Two ball bearings sit in a wheel carrier, and the outer one would creep out of its bore without this part. The bearing is 42 mm outside, its inner ring is 27 mm, and it lies flush with the carrier's flat face, which is 70 mm wide. Four M5 threads surround it in a 54 mm square. A 20 mm axle turns in the middle and may pass right through. On one wheel in four a reducer is mounted over the part by the same screws, and its round spigot, 35.6 mm across and 3 mm long, has to be centred. The reducer's hollow shaft, bored 20 mm, slides onto the axle. Side thrust reaches at most 0.36 kN, the most that the tyre can grip. The vehicle needs 240 a year.

A flat plate holds the bearing and leaves room for the spigot, so it is cut from 6 mm 6061-T6 and drilled, with no turned step.

The 36 mm hole is the size that matters. It covers the bearing's outer ring by 3 mm all round, yet stays well clear of the 27 mm inner ring that turns. The same hole takes the reducer's 35.6 mm spigot with 0.2 mm of play a side. It does not centre the reducer, for the plate itself has 0.25 mm of play a side on its screws. The axle does that, in the reducer's hollow shaft, so the screws are tightened only once the reducer sits on the axle. Since 6 mm is twice the spigot's length, the spigot cannot touch the bearing.

The thrust of 0.36 kN spreads over the covered ring, 368 mm², at about 1 MPa.

The outline is 70 mm square with 6 mm corners, as wide as the carrier. Four 5.5 mm holes let the M5 screws pass. One plate serves all four wheels, with or without the reducer.

The part in OpenSCAD (millimetres):

```openscad
// Bearing cap.

$fn = 96;

clear_5 = 5.5;  // ISO 273 clearance hole
cheek_w = 70;
corner_r = 6;
cap_plate = 6;
cap_pitch = 54;
pilot_d = 36;
sides = [1, -1];

module square_pattern(pitch) {
    for (a = sides, b = sides)
        translate([a * pitch / 2, b * pitch / 2])
            children();
}

module rounded_square(width, r) {
    offset(r = r)
        square(width - 2 * r, center = true);
}

linear_extrude(height = cap_plate)
    difference() {
        rounded_square(cheek_w, corner_r);
        circle(d = pilot_d);
        square_pattern(cap_pitch)
            circle(d = clear_5);
    }
```
